This tub holds a robot's dust (at least 0.4 L beside the filter) and water (0.2 L, level visible). It slides out rearward for rinsing. Datum: robot's centre on the floor, y rearward.

- Bay: half-width 127.5 at z 9, front wall y 75, both opening upward by 0.55°; body radius 168. Rails: top z 12.5, |x| over 119, to y 100. Welded lid at z 67.3.
- Front ports: dirt x -37 to 43, z 25 to 42; clean air x ±41, z 52.4 to 60.2; air valve (106, 61). Sponge seals, 3.05 high, press on the bay wall.
- Drip valves below: (±104, 87.5). All valves grip 4.6 mm holes.
- Filter holder: x ±57.5, y 80.3 to 124.3, underside z 42.5.
- Mop holder, slid on from behind: fingers z 10.6 to 12.4, reaching in to |x| 110.4, stopping at y 121.
- Release button: 32 wide, from y 151.5, underside z 43, travel 3; spring 5.5 mm, seat z 44, y 158.

Tank pressure is 3 kPa; contents 0.3 kg. 60,000 yearly.

The visible water level asks for a clear plastic, and a tub carried to the sink will be dropped. Smoked polycarbonate answers both and welds to a lid of the same material.

The dust room sits in the middle, behind its port. Water fills a U round its sides and rear. The tub gives about 0.60 L for dust before the filter holder goes in, and 0.23 L for water.

Outer walls are 2.1 mm and the floor 2.5. At 3 kPa a wall 52 mm high sees 0.003 × 52² / 8 / 0.735 = 1.4 MPa. Rooms and outside taper 0.55°, so the tub leaves the mould.

The front stands 2.3 mm off the bay wall and squeezes the seals by about 0.8. A bevel under the front edge rides up onto the rails. One slide forms the three front ports. Two more free the feet of the lugs that carry the mop holder. Ribs inside set the filter holder's height, and a rear well takes the button and its spring.

The model, in build123d:

```python
"""Container."""

import math
from functools import cache
from build123d import *

LEFT, RIGHT = SIDES = (1, -1)
WALL = 2.5  # large mouldings
DRAFT = 1
TALL_DRAFT = 0.55  # upright walls lean for the mould
R_BODY = 168
Z_BELLY = 10
Z_FLOOR = Z_BELLY + WALL
INLET, OUTLET, AIR_PORT = (-37, 43, 25, 42), (-41, 41, 52.4, 60.2), (106, 61)  # x and z on the bay's wall
BAY_X = 127.5
BIN_Y = 76.7
BIN_Z = (Z_FLOOR, 67.3)
DUST = [(-98, 78.9), (98, 78.9), (98, 120), (68, 142), (-68, 142), (-98, 120)]
BIN_SEAMS = ((19, BIN_Z[1] + 1), (76, 40))  # x and top of the seams in its back
HOLDER = (-57.5, 57.5, 80.3, 124.3)
Z_HOLDER = (42.5, 56.5, 62.9)
REST_X = 52
BUTTON_W, BUTTON_Z, BUTTON_TRAVEL, BUTTON_Y, Z_SEAT = 32, 43, 3, 151.5, 44
DRIPS = [(s * 104, 87.5) for s in SIDES]
DRIP_D = 5
LUG_X, LUG_Y, LUG_Z = (108, 110, 113), (98, 121), (9, 10.4)  # the mop holder slides on these


def tan(degrees):
    return math.tan(math.radians(degrees))


def flat(points, radius=0):
    """An outline through corners (x, y) or (x, y, radius)."""
    if sum(a[0] * b[1] - a[1] * b[0] for a, b in zip(points, [*points[1:], points[0]])) < 0:
        points = points[::-1]
    with BuildSketch() as sketch:
        Polygon(*[p[:2] for p in points], align=None)
        for x, y, *own in points:
            if corner := (own or [radius])[0]:
                fillet(sketch.vertices().sort_by_distance((x, y, 0))[0], corner)
    return sketch.face()


def oblong(x0, x1, y0, y1, radius=0):
    return flat([(x0, y0), (x1, y0), (x1, y1), (x0, y1)], radius)


def patch(at, wide, long, radius=0):
    return oblong(at[0] - wide / 2, at[0] + wide / 2, at[1] - long / 2, at[1] + long / 2, radius)


def disc(radius, at=(0, 0)):
    return Face(Wire.make_circle(radius, Plane((*at, 0), x_dir=(0, 1, 0), z_dir=(0, 0, 1))))


def one(shapes):
    """The single face that a boolean of outlines leaves."""
    return (Compound(list(shapes)) if isinstance(shapes, list) else shapes).faces()[0]


def grown(section, by):
    with BuildSketch() as sketch:
        add(section)
        offset(amount=by, kind=Kind.INTERSECTION)
    return sketch.face()


def prism(section, z0, z1, draft=DRAFT):
    """The section at z0, narrowing by the draft toward z1."""
    face = section if section.normal_at().Z > 0 else -section
    way = Vector(0, 0, abs(z1 - z0))
    solid = (Solid.extrude_taper(face, way, draft) if draft else Solid.extrude(face, way)).solid()
    return Pos(0, 0, z0) * (solid if z1 > z0 else solid.mirror(Plane.XY))


def flare(section, z0, z1, draft=DRAFT):
    """The section at z0, widening by the draft toward z1."""
    return prism(grown(section, abs(z1 - z0) * tan(draft)), z1, z0, draft)


def slab(x0, x1, y0, y1, z0, z1):
    return Solid.make_box(x1 - x0, y1 - y0, z1 - z0, Plane((x0, y0, z0)))


def peg(d, z0, z1, at=(0, 0), draft=DRAFT):
    """A round of diameter d at z0, narrowing by the draft toward z1."""
    plane, high = Plane((*at, z0), x_dir=(0.6, 0.8, 0), z_dir=(0, 0, z1 - z0)), abs(z1 - z0)
    return Solid.make_cone(d / 2, d / 2 - high * tan(draft), high, plane) if draft else Solid.make_cylinder(d / 2, high, plane)


def rod(d, z0, z1, at=(0, 0)):
    return peg(d, z0, z1, at, 0)


def across(section, y0, y1, draft=0):
    """An outline in x and z, drawn from y0 to y1."""
    return Plane.XZ * prism(section, -y0, -y1, draft)


def along(section, x0, x1, draft=0):
    """An outline in y and z, drawn from x0 to x1."""
    return Plane.YZ * prism(section, x0, x1, draft)


def pair(*shapes):
    return [side for shape in shapes for side in (shape, shape.mirror(Plane.YZ))]


def cut(*shapes):
    add(list(shapes), mode=Mode.SUBTRACT)


def bin_outline(by=0):
    return one(disc(R_BODY + 0.2 + by) & oblong(-BAY_X - 0.2 - by, BAY_X + 0.2 + by, BIN_Y - by, 200, 3.5 + by))


def button_well(by=0):
    return oblong(-BUTTON_W / 2 - 3 - by, BUTTON_W / 2 + 3 + by, BUTTON_Y - 0.8 - by, 180)


def dust_outline(by=0):
    return grown(flat(DUST, 10), by) if by else flat(DUST, 10)


def tank_room(top, floor):
    """The U of water round the dust chamber and the button's well."""
    islands = [grown(flat([(x, y if y > 100 else 60) for x, y in DUST], 10), 1.6), button_well(1.6)]
    return prism(bin_outline(-2.1), top, floor, TALL_DRAFT) - [flare(island, top, floor, TALL_DRAFT) for island in islands]


@cache
def container_blank():
    """The tub without the ports that a side core forms."""
    low, top = BIN_Z
    floor = low + WALL
    with BuildPart() as tub:
        add(prism(bin_outline(), top, low, TALL_DRAFT))
        cut(tank_room(top, floor), *[prism(room, top, floor, TALL_DRAFT) for room in (dust_outline(), one(button_well() & disc(R_BODY - 1.9)))])
        cut(flare(oblong(-BUTTON_W / 2 - 0.2, BUTTON_W / 2 + 0.2, 160, 175), BUTTON_Z - BUTTON_TRAVEL, top + 1, TALL_DRAFT))
        # the spring's seat, and the ribs that carry the filter's holder and press it on its seal
        seat, (_, side, front, rear), z = (0, BUTTON_Y + 6.5), HOLDER, Z_HOLDER[0]
        add([prism(patch(seat, *size), floor - 1, Z_SEAT, TALL_DRAFT) for size in ((9, 2.2), (2.2, 9))] + [peg(4.4, floor - 1, Z_SEAT + 5, seat, TALL_DRAFT)])
        step = along(flat([(rear - 4, floor - 1), (rear - 3.6, z), (rear, z), (rear + 0.05, z + 0.9), (rear + 0.8, z + 1.2), (150, z + 1.2), (150, floor - 1)]), 0, 90)
        add(pair(prism(oblong(REST_X - 1, REST_X + 1, DUST[0][1] - 0.5, front + 4), floor - 1, z, TALL_DRAFT),
                 prism(oblong(side + 0.1, side + 2.1, DUST[0][1] - 0.5, front + 4), floor - 1, z + 6, TALL_DRAFT),
                 prism(oblong(REST_X - 1, REST_X + 1, rear - 5, DUST[3][1] + 0.6), floor - 1, z + 2, TALL_DRAFT) & step))
        # a ramp under the front edge, the mop holder's lugs and the drip valves' holes
        (inner, _, outer), (y0, y1) = LUG_X, LUG_Y
        cut(along(flat([(BIN_Y - 1, low), (BIN_Y + 3.5, low), (BIN_Y - 1, low + 3)]), -BAY_X - 1, BAY_X + 1))
        add(pair(prism(flat([(inner, y0), (outer, y0), (outer, y1 - 1), (outer - 0.8, y1), (inner + 1, y1), (inner, y1 - 3)]), low, LUG_Z[0])))
        cut(*[rod(DRIP_D - 0.4, low - 1, floor + 1, at) for at in DRIPS])
        skin = prism(disc(R_BODY + 3), top + 2, low - 1, 0) - prism(disc(R_BODY - 0.15), top + 2, low - 1, TALL_DRAFT)
        cut(*pair(*[prism(patch((x, R_BODY - 10), 0.5 + 2 * (z - low) * tan(TALL_DRAFT), 30), low - 1, z, TALL_DRAFT) & skin for x, z in BIN_SEAMS]))
    return tub.part


def container_ports():
    return [across(oblong(*INLET, 4), BIN_Y - 1, BIN_Y + 3.2, DRAFT), across(oblong(*OUTLET, 2), BIN_Y - 1, BIN_Y + 3.2, DRAFT), across(disc(DRIP_D / 2 - 0.2, AIR_PORT), BIN_Y - 1, BIN_Y + 3.2)]


def lug_grooves():
    """What two slides take out over the feet of the mop holder's lugs."""
    return pair(slab(LUG_X[1], BAY_X + 3, LUG_Y[0] - 1, LUG_Y[1] + 1, LUG_Z[1], BIN_Z[0]))


with BuildPart() as tub:
    add(container_blank())
    cut(*container_ports(), *lug_grooves())

result = tub.part
```
